This plate closes the front of a tracked chair's chassis, ties its four walls and anchors the cylinder that slides the seat. One a year, for indoor use.

Datum: chair's middle at floor level; Y left, Z up.

- Outer walls: inner faces at Y = ±208; M5 screws enter sideways at Z = 120, 185, 250, and 5 mm pins at Z = 135, 215.
- Inner walls, 10 mm thick, butt on the rear at Y = ±65; M5 screws at Z = 165, 250, pins at Z = 135, 215.
- Cylinder anchor: two M8 screws at Y = 0, Z = 205 and 255; 2,000 N fore and aft at Z = 299.
- Lids rest at Z = 270, with M5 screws at Y = ±150.
- Sensors behind: M4 at Y = ±127, Z = 107 and 147.
- Brake lever: M4 at Y = −45, Z = 180 and 240; 12 mm cable passage between.
- Cylinder lead: 15 mm bush at Y = 40, Z = 236.
- A bottom cover reaches Z = 95.

Most of this plate's work is joining, so its thickness comes from threads. I mill it from 10 mm 6061-T6. An M5 thread in the edge keeps 2.5 mm of metal on each side, and the anchor's M8 screws get up to 10 mm of engagement.

The cylinder pulls above both anchor screws. The upper one sees about 2,000 × (299 − 230) / 50 + 1,000 = 3.8 kN, which that thread carries.

The outline is a plain rectangle, 416 × 171 mm. It fills the space between the outer walls, reaches up to the lids, and ends at Z = 99, 4 mm above the bottom cover. Square edges let it be milled and clamped simply.

Pins locate the walls and screws clamp them. I ream each pin hole in one pass, through one piece and into the edge of the other, with the chassis screwed together in a trial build, because these pins have no play to take up a mismatch. The pin holes toward the inner walls go through; those in the side edges are blind, 9 mm deep. Sensors, lever and anchor screw into tapped through holes, so no nuts are needed inside the closed chassis.

The model, in CadQuery:

```python
"""Front plate. X is the chair's Y, Y is height above the floor, and Z runs forward from the plate's rear face."""

import cadquery as cq


def grid(xs, ys):
    return [(x, y) for x in xs for y in ys]


PITCH = {3: 0.5, 4: 0.7, 5: 0.8, 6: 1, 8: 1.25, 12: 1.75}
CLEAR = {3: 3.4, 4: 4.5, 5: 5.5, 6: 6.6, 8: 9, 12: 13}
DOWEL_L = 16  # ISO 2338 m6 pins in H7 holes, half their length in each piece
HUB_X, HUB_Z = 200, 127
INNER_WALL_Y, OUTER_WALL_Y, WALL_T = 60, 208, 10
ENCODER_D, ENCODER_GAP, HEAD_Y = 112, 0.8, 127
BELLY_Z = 49
BELLY_END = 234
DECK_Z = 270
END_X = 274
END_BOTTOM = BELLY_Z + END_X + WALL_T - BELLY_END
INNER_MIDDLE = INNER_WALL_Y + WALL_T / 2
END_SCREWS_Z = (120, 185, 250)
INNER_SCREWS_Z = (165, 250)
WALL_DOWELS_Z = (135, 215)
DECK_SCREW_Y = 150
DRIVER_EAR = 5
READ_HEAD = (50, 14, END_X - HUB_X - ENCODER_D / 2 - ENCODER_GAP)
RELEASE = (70, 40, 24)
RELEASE_AT = (-45, 210)
BOWDEN_PORT_D = 12
CYLINDER_PORT = (40, 236)
ANCHOR_BOLTS_Z = (205, 255)
SERVO_BORE = 15


def edge_threads(body, plane, points, d, depth=13):
    """Threads are at their major diameter, and a blind one's core runs four pitches deeper."""
    edge = cq.Workplane(plane)
    return (
        body.copyWorkplane(edge).pushPoints(points).hole(d, depth)
        .copyWorkplane(edge).pushPoints(points).hole(d - PITCH[d], depth + 4 * PITCH[d])
    )


def edge_dowels(body, plane, points):
    return body.copyWorkplane(cq.Workplane(plane)).pushPoints(points).hole(5, DOWEL_L / 2 + 1)


def ears(size, centre=(0, 0)):
    """The two fixing holes of a sensor or of the brake lever, along its length."""
    reach = size[0] / 2 - DRIVER_EAR
    return [(centre[0], centre[1] - reach), (centre[0], centre[1] + reach)]


END_PLATE_OUTLINE = [(-OUTER_WALL_Y, END_BOTTOM), (OUTER_WALL_Y, END_BOTTOM), (OUTER_WALL_Y, DECK_Z), (-OUTER_WALL_Y, DECK_Z)]
HEADS = grid((-HEAD_Y, HEAD_Y), [HUB_Z])
HEAD_EARS = [point for head in HEADS for point in ears(READ_HEAD, head)]
INNER_DOWELS = grid((-INNER_MIDDLE, INNER_MIDDLE), WALL_DOWELS_Z)
RELEASE_SCREWS = ears(RELEASE, RELEASE_AT)
FRONT_PLATE_HOLES = [
    (HEAD_EARS, 4),
    (grid((-INNER_MIDDLE, INNER_MIDDLE), INNER_SCREWS_Z), CLEAR[5]),
    (INNER_DOWELS, 5),
    (grid([0], ANCHOR_BOLTS_Z), 8),
    (RELEASE_SCREWS, 4),
    ([RELEASE_AT], BOWDEN_PORT_D),
    ([CYLINDER_PORT], SERVO_BORE),
]

part = cq.Workplane("XY").polyline(END_PLATE_OUTLINE).close().extrude(WALL_T)

front = cq.Workplane("XY", origin=(0, 0, WALL_T))
for points, d in FRONT_PLATE_HOLES:
    part = part.copyWorkplane(front).pushPoints(points).hole(d, WALL_T)

top = cq.Plane(origin=(0, DECK_Z, WALL_T / 2), xDir=(1, 0, 0), normal=(0, 1, 0))
part = edge_threads(part, top, grid((-DECK_SCREW_Y, DECK_SCREW_Y), [0]), 5, 10)

for side in (1, -1):
    end = cq.Plane(origin=(side * OUTER_WALL_Y, 0, WALL_T / 2), xDir=(0, 1, 0), normal=(side, 0, 0))
    part = edge_dowels(part, end, grid(WALL_DOWELS_Z, [0]))
    part = edge_threads(part, end, grid(END_SCREWS_Z, [0]), 5)

result = part
```
